The intermediate shaft of a small gearbox: it carries a driven wheel and a driving pinion, and turns at up to 2,220 rpm. Two a year.

All places are measured from the inboard face of the inner plate. That plate runs from 0 to 3 mm and the outer one from 15 to 21 mm; both are acetal with reamed 2 mm holes in which the shaft turns. The nylon wheel has a 3 mm bore and fills 3.2 to 8.2 mm. The acetal pinion has a 2 mm bore and fills 9.5 to 14.5 mm, followed by a 0.3 mm washer. Neither gear may slip at 23 mN m.

The pinion's teeth push sideways with about 10 N, near 11 mm. The gears run in open air with a little grease, and nobody will oil the shaft.

The two gears have different bores, so each goes on from its own end and stops against a 4 mm collar between them. That fixes both positions without clips.

The seats are knurled to hold 23 mN m: 3.08 mm for the nylon wheel, which needs the tighter fit because its bore swells in room air, and 2.05 mm for the acetal pinion. The journals are 1.95 mm, for 0.05 mm of play in the plates. The inner shoulder and the washer each stand 0.2 mm off their plate, which gives 0.4 mm of end float.

Bending is light. About 10 N between the plates makes some 34 N mm, or 40 MPa in the pinion's seat. Free-cutting 303 yields near 240 MPa and does not rust in open air. It is turned from bar, with both ends chamfered 0.3 mm to enter the holes.

The model, in CadQuery:

```python
"""Layshaft. z runs outboard from the shaft's inner end, which lies 0.5 mm outboard of the inner plate's inboard face; the constants count that face as 23."""

import cadquery as cq

PINION_W, PINION_BORE = 5, 2
SPUR_W = 3
SPUR_HUB_L = 2
SPUR_BORE = 3
SPUR_L = SPUR_W + SPUR_HUB_L
SPUR_GRIP = 0.08  # the nylon wheels sit tighter than the pinions, since their bores swell in room air
INNER_Y = 23
INNER_T = 3
GEAR_ROOM = 12
ROOM_IN = INNER_Y + INNER_T
ROOM_OUT = ROOM_IN + GEAR_ROOM
LAY_HOLE = 2
PLAY = 0.05
GRIP = 0.05
FLOAT = 0.2
LEAD_IN = 0.3
SHAFT_START = INNER_Y + 0.5
THRUST_T = 0.3
LAY_SPUR_Y = ROOM_IN + FLOAT + SPUR_L
LAY_PINION_Y = ROOM_OUT - FLOAT - THRUST_T - PINION_W
LAY_STEPS = [(LAY_HOLE - PLAY, ROOM_IN + FLOAT), (SPUR_BORE + SPUR_GRIP, LAY_SPUR_Y), (4, LAY_PINION_Y),
             (PINION_BORE + GRIP, LAY_PINION_Y + PINION_W), (LAY_HOLE - PLAY, ROOM_OUT + 3)]

shaft = cq.Workplane("XY")
start = SHAFT_START
for d, end in LAY_STEPS:
    step = cq.Workplane("XY", origin=(0, 0, start - SHAFT_START)).circle(d / 2).extrude(end - start)
    shaft = shaft.union(step)
    start = end

result = shaft.edges("<Z or >Z").chamfer(LEAD_IN)
```
